- Holds one edge of a fuse base on a 35 mm rail, and lets go when a screwdriver levers it back 3 mm.
- Datum: base centre, z up from its underside; the latch lies at negative x; mm.
- Rail: edge at x −17.2 to −17.5, flange top at z 5.5, 1 or 1.5 thick; 125 N toward the panel when a fuse is pulled.
- Guideway in the plastic body: 9 wide, up to z 5.5. Side grooves 11.7 wide, z 1.4 to 3.85, x −18 to −30.4. Their lower lips are open from x −24.7 to −22.1.
- Post: 5 wide, x −37.8 to −39.5, to keep the latch from falling out.
- Coil: bore 3, axis z 3.2, between post and latch, 11.8 long at rest; 8 to 16 N.
- Screwdriver: from above through a 5.5 hole at x −25.
- An M6 panel screw may pass at x −12.5.
- Dry switchboard, 100,000 a year.

A slider with a snap-in hold, needed 100,000 times a year, is a small injection moulding; glass-filled flame-retardant PBT is stiff enough and insulates.

The keel is 8.4 mm wide. Flanks 11.4 mm wide run in the grooves and take the rail's 125 N; two lugs at the tail pass through the open lips and steady it. The nose reaches x −15.2, which leaves 1.3 to 1.6 mm under a seated flange, and a 3 mm stroke clears the rail. Its underside slopes at 37° to the push, so the rail drives it back. A 60° wedge on top lifts either flange to its seat.

Two arms 1.5 mm thick snap behind the post with barbs that catch 0.5 mm. Over 11.1 mm they strain by 3 × 1.5 × 0.5 / (2 × 11.1²) = 0.9 %, once. A 2.7 mm spigot carries the coil and meets the post after 3 mm.

The screwdriver's pocket is blind, with a 1.5 mm floor. The nose is hollowed for the panel screw, and a notch in one flank sinks the gate's scar.

The part in build123d (millimetres):

```python
"""Rail latch. A slider in the body's grooves. The coil drives its wedge under the rail's flange; two barbed arms keep it on the post."""

from math import radians, tan
from build123d import *

MOUNT_PITCH = 25
MOUNT_D = 8
DRAFT = 1
CORE_DRAFT = 0.5
PLAY = 0.15
WALL = 1.8
RAIL_Z = 5.5
HOOK_Z = 3.7
WEDGE = 60
NOSE_X, NOSE_FOOT, NOSE_ANGLE, LATCH_TRAVEL = -15.2, -16.3, 37, 3
KEEL_X, KEEL_W, KEEL_LOW, LATCH_Z = -26, 8.4, 0.2, 3.2
FLANK_X = -21.6
FLANK_W = 11.4
FLANK_LOW = 1.55
LUG_L = 2.4
PRY_X = -24.5
PRY_L = 5.5
POST_X, POST_T, POST_W, ARM_T, BARB, BARB_L = -37.8, 1.7, 5, 1.5, 0.5, 1.8
GATE_X, GATE_L, GATE_SINK = -20.1, 2.6, 0.5
COIL_D, COIL_WIRE = 4.2, 0.6
COIL_L = KEEL_X - POST_X
WEDGE_RUN = (RAIL_Z - HOOK_Z) / tan(radians(WEDGE))
MOUNTS = [(x, 0) for x in (-MOUNT_PITCH / 2, MOUNT_PITCH / 2)]
UP = (Align.CENTER, Align.CENTER, Align.MIN)


def outline(corners):
    """A face from (x, y, corner radius) points."""
    with BuildSketch() as sketch:
        with BuildLine():
            FilletPolyline([c[:2] for c in corners], radius=[c[2] for c in corners], close=True)
        make_face()
    return sketch.sketch


def span(x0, x1, width, radius=0):
    """A rectangle about the centre line, from x0 to x1."""
    return outline([(x0, -width / 2, radius), (x1, -width / 2, radius), (x1, width / 2, radius), (x0, width / 2, radius)])


top, side, catch = RAIL_Z - PLAY, KEEL_W / 2, POST_X - POST_T
with BuildPart() as latch:
    with BuildSketch(Plane.XY.offset(LATCH_Z), mode=Mode.PRIVATE) as keel:
        add(span(KEEL_X, NOSE_X, KEEL_W))
    extrude(keel.sketch, top - LATCH_Z, dir=(0, 0, 1), taper=CORE_DRAFT)
    extrude(keel.sketch, LATCH_Z - KEEL_LOW, dir=(0, 0, -1), taper=CORE_DRAFT)
    with BuildSketch(Plane.XY.offset(FLANK_LOW)):  # lugs, arms and flanks
        with Locations((KEEL_X, side - ARM_T)):
            Rectangle(LUG_L, (FLANK_W - KEEL_W) / 2 + ARM_T, align=(Align.MAX, Align.MIN))
        Polygon((KEEL_X + 1, side), (catch - BARB_L, side), (catch - BARB_L, side - ARM_T), (catch - 0.3, POST_W / 2 - BARB),
                (catch, POST_W / 2 - BARB), (catch, side - ARM_T), (KEEL_X + 1, side - ARM_T), align=None)
        mirror(about=Plane.XZ)
        add(span(FLANK_X, NOSE_X, FLANK_W))
    extrude(amount=HOOK_Z - FLANK_LOW)
    with Locations(Location((KEEL_X + 1, 0, LATCH_Z), (0, -90, 0))):  # the coil's spigot ends the travel
        Cylinder(COIL_D / 2 - COIL_WIRE - PLAY, COIL_L - LATCH_TRAVEL + 1, align=UP)
    with BuildSketch(Plane.XZ):  # lead-in, tread and wedge
        Polygon((NOSE_X - LATCH_Z * tan(radians(NOSE_ANGLE)), 0), (NOSE_X, 0), (NOSE_X, LATCH_Z), align=None)
        Polygon((NOSE_FOOT, HOOK_Z), (NOSE_X, HOOK_Z), (NOSE_X, RAIL_Z), (NOSE_FOOT - WEDGE_RUN, RAIL_Z), align=None)
    extrude(amount=FLANK_W, both=True, mode=Mode.SUBTRACT)
    with BuildSketch(Plane.XY.offset(top)):  # pocket for the screwdriver
        add(span(PRY_X, PRY_X + PRY_L, KEEL_W - 2 * WALL, 0.5))
    extrude(amount=KEEL_LOW + ARM_T - top, taper=DRAFT, mode=Mode.SUBTRACT)
    with Locations((GATE_X, FLANK_W / 2, LATCH_Z)):  # a notch keeps the gate's scar off the groove's wall
        Box(GATE_L, 2 * GATE_SINK, HOOK_Z - LATCH_Z, align=UP, mode=Mode.SUBTRACT)
    with Locations(MOUNTS[0]):  # room for the panel screw
        Cylinder(MOUNT_D / 2 - PLAY, RAIL_Z, align=UP, mode=Mode.SUBTRACT)

result = latch.part
```
